Inside a small geared servo, an inner frame holds the motor, a cable socket and part of the gearing between two outer shells. Taking the motor axis as datum, x toward the cable: the motor is 30 mm across, with a 6 mm boss and two M2 threads on a 9.5 mm radius at 120° and 300°, and stalls at about 0.02 N m. Steel gear pins of 1.5 mm stand at (−8.0, −0.3) and (8.4, 0). Shell screws of 2.2 mm pass at (−20.5, 0) and (14, −12.6). A sensor board stands on a 5 × 1 mm tongue at (−1.8, −8.7); its four leads pass the frame at (15.3, −3.2). A pinion 6.8 mm across turns at (−16.5, −11.4), level with the motor's mounting. The socket, 13 wide, 12.4 high and 13 deep, has its mouth at x = 31.3 and its mid-height 5 mm behind the motor's mounting face, and must withstand a 20 N pull on the plug. The drum wall of the shells has a 19 mm outer radius and is open from 40° to 135°, 15.6 mm high. Opposite, the shells are open from (−2, −19.5) to (13, −19.5), 8 mm high, and on to (19.5, −14), 15.6 mm high. 300,000 a year.

One piece fixes motor, gear pins and socket to each other, so their positions depend on one mould only. It is injection moulded in ABS.

A 1.6 mm plate carries the motor on two screws; stall torque loads each with only 0.02/0.019 = 1 N. The gear pins are pressed into 1.48 mm holes, and the board's tongue into a slot 0.08 mm under size. The shell screws pass through the plate and clamp it.

At the cable end a box surrounds the socket. Its roof is 1.45 mm thick, its side walls, with the draft, 1.2 to 1.4 mm. Lips 1 mm deep and 1.0 to 1.2 mm thick stand in front of it. The 20 N pull shears 2 × 11.2 × 1.1 = 25 mm² of them at the sides alone, under 1 MPa. The plate's neck to the box, 11 mm wide, of which the hole for the board's leads leaves 10.3 mm, bears more: the pull runs 5.8 mm off its middle and, without help from the shells, bends it with 20 × 5.8/(10.3 × 1.6²/6) = 26 MPa. ABS yields at about 40 MPa. The box is open on the motor's side, where the socket goes in and the mould's core comes out.

A curved band, 1.4 mm thick with 11 small ribs, fills part of the shells' drum wall. A brow of the same thickness fills the opening opposite.

CAD program (CadQuery, mm):

```python
"""Motor carrier. Inner frame: the can's plate, the ribbed band, the brow and the socket's box.

The origin is the middle of the servo's output hub. The motor axis, the brief's datum, stands at DRUM; the can (the motor) hangs from PLATE_Z toward -z.
"""

import math
import cadquery as cq

PITCH = 8
BEAM_T = 7.8
DRAFT, GRIP_DRAFT = 1, 0.6
PLAY = 0.1  # of the socket in its pocket, both sides together
PRESSURE_ANGLE = 20
WALL = 1.4
BELLY = -3.5
STEP = 83.5
BROW = [(62, BELLY), (77, BELLY), (STEP, 2)]
DRUM = (64, 16)
DRUM_R = 19
BAND_FROM, BAND_TO, BAND_RIBS, BAND_HALF = 40, 135, 11, 7.7
BOX_FROM, BOX_END, BOX_W = 81, 96.6, 16
JACK_FACE = 95.3
JACK_LIP = 1
CAN_BOSS = 6
CAN_SCREW_R = 9.5
CAN_SCREW_ANGLE = 120
PLATE_Z, PLATE_T = 5, 1.6
SHAFT_SEAT = 1.48
SHAFT_BOSS = 3.7
ENCODER_HUB = 8.2
PINION = (0.4, 10, 0.3, 7, 12.8)
ENCODER = (0.4, 32, -0.3, 11.4, 12.6)
IDLER = (0.4, 30, -0.3, 7.2, 9.6)
FIRST_WHEEL, FIRST_PINION = (0.4, 40, 0.3, 7.2, 9.6), (0.6, 9, 0.3, 2.7, 7.2)
SECOND_WHEEL, SECOND_PINION = (0.6, 27, -0.3, 2.7, 5.7), (0.8, 10, 0.3, -6.1, 1.7)
THIRD_WHEEL, THIRD_PINION = (0.8, 20, -0.1, -6.1, -2.7), (0.9, 10, 0.25, -2.7, 2.4)
LAST_IDLER = (0.9, 13, 0.15, -2.4, 2.4)
OUTPUT = (0.9, 20, 0.1, -2.4, 2.4)
TRAIN_ANGLES = 8, -11.5, 2, 23  # from shaft to shaft, starting at the hub
ENCODER_BOARD, ENCODER_BOARD_AT = (17, 9.2, 1), (66.8, 7.8, 13.1)
TONGUE = (5, 2.8)
TONGUE_X = -4.6
LEAD_WAY, LEAD_WAY_D = (79.3, 12.8), 2.6  # where its leads pass the carrier
SHELL_SCREWS = [(14.5, -7.6, 4.1), (43.5, 16, 9.9), (78, 3.4, 9.9)]  # x, y, seat of the head
SCREW_HOLE = 2.4
SCREW_BOSS = 4.4
JACK, JACK_DEEP = (12.4, 13), 13


def polar(radius, angle, centre=(0, 0)):
    return centre[0] + radius * math.cos(math.radians(angle)), centre[1] + radius * math.sin(math.radians(angle))


def bearing(a, b):
    return math.degrees(math.atan2(b[1] - a[1], b[0] - a[0]))


def knee_of(a, near, b, far, side):
    """The point that lies near from a and far from b, to the left of their line if side is 1."""
    span = math.dist(a, b)
    return polar(near, bearing(a, b) + side * math.degrees(math.acos((near**2 + span**2 - far**2) / (2 * near * span))), a)


def involute(angle):
    return math.tan(angle) - angle


def centres(a, b):
    """The working distance of two gears with their profile shifts."""
    alpha = working = math.radians(PRESSURE_ANGLE)
    wanted = involute(alpha) + 2 * math.tan(alpha) * (a[2] + b[2]) / (a[1] + b[1])
    for _ in range(5):
        working -= (involute(working) - wanted) / math.tan(working) ** 2
    return a[0] * (a[1] + b[1]) / 2 * math.cos(alpha) / math.cos(working)


LAST_IDLER_AT = polar(centres(OUTPUT, LAST_IDLER), TRAIN_ANGLES[0])
THIRD_AT = polar(centres(LAST_IDLER, THIRD_PINION), TRAIN_ANGLES[1], LAST_IDLER_AT)
SECOND_AT = polar(centres(THIRD_WHEEL, SECOND_PINION), TRAIN_ANGLES[2], THIRD_AT)
FIRST_AT = polar(centres(SECOND_WHEEL, FIRST_PINION), TRAIN_ANGLES[3], SECOND_AT)
IDLER_AT = knee_of(DRUM, centres(PINION, IDLER), FIRST_AT, centres(IDLER, FIRST_WHEEL), -1)
ENCODER_AT = polar(centres(PINION, ENCODER), 0, DRUM)
CAN_SCREWS = [polar(CAN_SCREW_R, CAN_SCREW_ANGLE + turn, DRUM) for turn in (0, 180)]


def drafted_disc(diameter, centre, start, end, angle=DRAFT):
    """A disc drawn up from height start to height end, narrowing by the draft."""
    radius, height = diameter / 2, end - start
    cone = cq.Solid.makeCone(radius, radius - height * math.tan(math.radians(angle)), height, cq.Vector(*centre, start))
    return cq.Workplane(obj=cone)


def drafted_figure(points, height):
    return cq.Workplane("XY").polyline(points).close().extrude(height, taper=DRAFT)


def ribbed_band():
    middle = (BAND_FROM + BAND_TO) / 2
    zone = [DRUM, *(polar(2 * DRUM_R, a, DRUM) for a in (BAND_FROM, middle, BAND_TO))]
    ribs = (
        cq.Workplane("XY", origin=(*DRUM, 0))
        .polarArray(DRUM_R, BAND_FROM + 5, BAND_TO - BAND_FROM - 10, BAND_RIBS)
        .rect(0.8, 1.6)
        .extrude(BAND_HALF, taper=DRAFT)
    )
    return (
        drafted_disc(2 * DRUM_R, DRUM, 0, BAND_HALF)
        .cut(drafted_disc(2 * (DRUM_R - WALL), DRUM, 0, BAND_HALF, -DRAFT))
        .intersect(drafted_figure(zone, BAND_HALF))
        .union(ribs)
    )


def brow():
    """The wall that fills the two openings of the shells opposite the band: a floor, then a slope up to the step."""
    (x0, y0), (x1, _), (x2, y2) = BROW
    slope = (y2 - y0) / (x2 - x1)
    rise = WALL * math.hypot(1, slope)  # the sloping wall's thickness along y

    def at_x(x, lift=0):
        return x, y0 + slope * (x - x1) + lift

    def at_y(y, lift=0):
        return x1 + (y - y0 - lift) / slope, y

    floor = [(x0, y0), (x1 - 0.2, y0), (x1 - 0.2, y0 + WALL), (x0, y0 + WALL)]
    bend = [at_y(y0, rise), (x1, y0), at_x(x1 + 1), (x1 + 1, y0 + 2), at_y(y0 + 2, rise)]
    ramp = [at_x(x1 + 0.5), at_y(y2 - 0.3), at_y(y2 - 0.3, rise), at_x(x1 + 0.5, rise)]
    return (
        drafted_figure(floor, BEAM_T / 2)
        .union(drafted_figure(bend, BEAM_T / 2))
        .union(drafted_figure(ramp, BAND_HALF))
    )


def carrier_plate():
    to_band = DRUM_R - WALL / 2
    plate = (
        cq.Workplane("XY", origin=(0, 0, PLATE_Z))
        .moveTo(*DRUM)
        .circle(DRUM_R - WALL - 0.4)
        .extrude(PLATE_T)
        .moveTo(*DRUM)
        .lineTo(*polar(to_band, BAND_FROM + 2, DRUM))
        .threePointArc(polar(to_band, (BAND_FROM + BAND_TO) / 2, DRUM), polar(to_band, BAND_TO - 2, DRUM))
        .close()
        .extrude(PLATE_T)
        .pushPoints([screw[:2] for screw in SHELL_SCREWS[1:]])
        .circle(SCREW_BOSS / 2)
        .extrude(PLATE_T)
        .polyline([
            (BROW[1][0] + 1, BELLY + 1.6),
            (STEP - 2.5, BELLY + 4.2),
            (SHELL_SCREWS[2][0] + 1, BELLY + 7.5),
            (BROW[1][0] + 1, BELLY + 6.5),
        ])
        .close()
        .extrude(PLATE_T)
        .moveTo(BOX_FROM - 2, DRUM[1] - 1)
        .rect(6, BOX_W - 5)
        .extrude(PLATE_T)
    )
    for screw in SHELL_SCREWS[1:]:
        plate = plate.union(
            cq.Workplane("XY", origin=(*screw[:2], PLATE_Z))
            .transformed(rotate=(0, 0, bearing(screw, DRUM)))
            .box(math.dist(screw[:2], DRUM), SCREW_BOSS - 0.4, PLATE_T, centered=(False, True, False))
        )
    return plate.cut(cq.Workplane("XY", origin=(*FIRST_AT, PLATE_Z)).circle(8.4 / 2).extrude(PLATE_T))


def socket_pocket():
    """Open toward -z, the can's side of the plate, with a window for the plug at one end and for the leads at the other."""

    def room(width, length, ceiling, angle):
        depth = ceiling + PITCH
        spread = 2 * depth * math.tan(math.radians(angle))
        return (
            cq.Workplane("XY", origin=(JACK_FACE - JACK_DEEP / 2, DRUM[1], -PITCH))
            .rect(width + spread, length + spread)
            .extrude(depth, taper=angle)
        )

    return room(JACK_DEEP + PLAY, JACK[1] + PLAY, (JACK[0] + PLAY) / 2, GRIP_DRAFT).union(
        room(BOX_END - BOX_FROM + 2 * PLAY, JACK[1] - 2 * JACK_LIP, PLATE_Z, DRAFT)
    )


top, (_, high, thick), (board_x, board_y, board_z) = PLATE_Z + PLATE_T, ENCODER_BOARD, ENCODER_BOARD_AT
box = (
    cq.Workplane("XY", origin=((BOX_FROM + BOX_END) / 2, DRUM[1], 0))
    .rect(BOX_END - BOX_FROM, BOX_W)
    .extrude(BAND_HALF, taper=DRAFT)
)
carrier = ribbed_band().union(brow()).union(box).mirror("XY", union=True).union(carrier_plate())

slot = (board_x + TONGUE_X, board_y - thick / 2)
carrier = (
    carrier.union(
        cq.Workplane("XY", origin=(*slot, top))
        .rect(TONGUE[0] + 2.4, thick + 2.4)
        .extrude(board_z - high / 2 - top, taper=DRAFT)
    )
    .cut(cq.Workplane("XY", origin=(*slot, PLATE_Z)).rect(TONGUE[0] - 0.08, thick - 0.08).extrude(PITCH))
    .union(drafted_disc(SHAFT_BOSS, IDLER_AT, top, IDLER[3] - 0.2))
    .union(drafted_disc(SHAFT_BOSS, ENCODER_AT, top, ENCODER_HUB - 0.2))
)
for diameter, points in (
    (CAN_BOSS + 0.1, [DRUM]),
    (2.2, CAN_SCREWS),
    (SCREW_HOLE, SHELL_SCREWS[1:]),
    (SHAFT_SEAT, [IDLER_AT, ENCODER_AT]),
    (LEAD_WAY_D, [LEAD_WAY]),
):
    carrier = carrier.cut(
        cq.Workplane("XY", origin=(0, 0, PLATE_Z))
        .pushPoints([p[:2] for p in points])
        .circle(diameter / 2)
        .extrude(ENCODER_HUB - PLATE_Z)
    )

result = carrier.cut(socket_pocket())
```
